Inside each hand grip of an arm trainer there has to be a stiff core that turns with the hand. It bolts to a bearing collar and carries a bought rubber handlebar sleeve.

Measure from the collar's outer face. The collar is 58 across, with four M4 threads on a 46 circle. From its centre a pin and its clip ring, 18.5 across, stand out by 3.5 and turn against the grip. The sleeve fits a 22 mm bar and runs from 4 to 110; its first 4 mm are opened to 28. At the far end a cap with a 12 mm plug, 12 long, is glued in.

The sleeve's guard, 42 across, sits on the face where the screw heads lie, and they must not lift it. A hand loads the grip with 170 N at 53. Light weight helps, since the grip goes round with the crank. 400 a year.

The core is one piece of 6061-T6, turned from bar with tailstock support: a 58 mm flange 4 thick, and a 22 mm bar that ends at 110. Aluminium keeps the turning mass low and needs no coat under the rubber.

The pin and clip need a recess 21 across and 4 deep, which goes right through the flange's thickness. A bare 22 mm bar would then hang on a ring half a millimetre wide. A boss, 28 across and 4 long, joins bar and flange outside the recess and fits the sleeve's wider mouth.

At the boss's end 170 N acts on a 45 lever: 7.7 N·m on 1,045 mm³, or 7 MPa. The sleeve, not the stress, sets the diameter.

Four countersinks keep the M4 heads flush. The far end is drilled 15 deep and reamed, which leaves room for glue behind the 12 mm plug.

CAD program (build123d, mm):

```python
"""Grip core."""

import math
from collections import namedtuple
from build123d import *

small_bearing = (12, 28, 8)
hub_lip = 3
Pivot = namedtuple("Pivot", "d seat length mouth shoulder standoff")
grip_pivot = Pivot(*small_bearing[:2], hub_lip + 2 * small_bearing[2], 22, 16, 1)
pin_end = 3.5
collar_d = 58
collar_pcd = 46
grip_core_d = 22
grip_l = 106
grip_flange_t = 4
grip_plug_d = 12
grip_plug_l = 12
clear = {2.5: 2.9, 3: 3.4, 4: 4.5, 5: 5.5, 6: 6.6, 8: 9, 10: 11}
CUT = Mode.SUBTRACT


def sin(degrees):
    return math.sin(math.radians(degrees))


def cos(degrees):
    return math.cos(math.radians(degrees))


def tan(degrees):
    return math.tan(math.radians(degrees))


def angle_of(x, y):
    return math.degrees(math.atan2(y, x))


def polar(r, angle, about=(0, 0)):
    return about[0] + r * cos(angle), about[1] + r * sin(angle)


def track(corners, inset=0, closed=True):
    """Lines and arcs through corners (x, y) or (x, y, radius), moved to their left by inset."""
    points, turns = [Vector(*c[:2]) for c in corners], []
    for k, corner in enumerate(corners):
        into, out = points[k] - points[k - 1], points[(k + 1) % len(points)] - points[k]
        if not closed:
            into, out = out if k == 0 else into, into if k == len(points) - 1 else out
        into, out = into.normalized(), out.normalized()
        half = angle_of(into.dot(out), into.cross(out).Z) / 2
        left = Vector(-into.Y - out.Y, into.X + out.X).normalized()
        at, way = points[k] + left * (inset / cos(half)), math.copysign(1, half)
        r = corner[2] - inset * way if len(corner) > 2 else 0
        back = r * tan(abs(half))
        turns.append([at - into * back, at + left * (way * r * (1 / cos(half) - 1)), at + out * back] if r > 0 else [at])
    edges = []
    for k, turn in enumerate(turns):
        if len(turn) == 3:
            edges.append(Edge.make_three_point_arc(*turn))
        ahead = turns[(k + 1) % len(turns)][0]
        if (closed or k < len(turns) - 1) and (ahead - turn[-1]).length > 1e-6:
            edges.append(Edge.make_line(turn[-1], ahead))
    return edges


def upward(edges):
    face = Face(Wire(edges))
    return face if face.normal_at().Z > 0 else -face


def outline(corners, inset=0):
    """The face inside rounded corners."""
    return upward(track(corners, inset))


def rod(d, z0, z1, on=Plane.XY, mode=Mode.ADD):
    """A round length from z0 to z1 on a plane's axis."""
    with BuildSketch(on.offset(z0)) as round_section:
        Circle(d / 2)
    extrude(round_section.sketch, amount=z1 - z0, mode=mode)


def drill(d, depth, on):
    """A blind hole into the face that a plane lies on, with the drill's point."""
    section = outline([(0, 1), (d / 2, 1), (d / 2, -depth), (0, -depth - d / 2 / tan(59))])
    revolve(on * (Plane.XZ * section), Axis(on.origin, on.z_dir), mode=CUT)


def lead_in(part, size, *rims):
    """Chamfers the round edges given as (diameter, z)."""
    circles = part.edges().filter_by(GeomType.CIRCLE)
    chamfer([e for e in circles if any(abs(2 * e.radius - d) + (e.arc_center - Vector(0, 0, z)).length < 1e-3 for d, z in rims)], size)


def collar_screws_at():
    return [polar(collar_pcd / 2, 45 + 90 * k) for k in range(4)]


grip_boss = (28, 4)

end = grip_flange_t + grip_l
with BuildPart() as core:
    rod(collar_d, 0, grip_flange_t)
    rod(grip_boss[0], grip_flange_t, grip_flange_t + grip_boss[1])
    rod(grip_core_d, grip_flange_t, end)
    rod(grip_pivot.mouth - 1, 0, pin_end + 0.5, mode=CUT)
    drill(grip_plug_d, grip_plug_l + 3, Plane.XY.offset(end))
    lead_in(core, 0.5, (collar_d, 0), (collar_d, grip_flange_t), (grip_core_d, end), (grip_plug_d, end))
    with Locations(*[(x, y, grip_flange_t) for x, y in collar_screws_at()]):
        CounterSinkHole(clear[4] / 2, 4.5, grip_flange_t, 90)

result = core.part
```
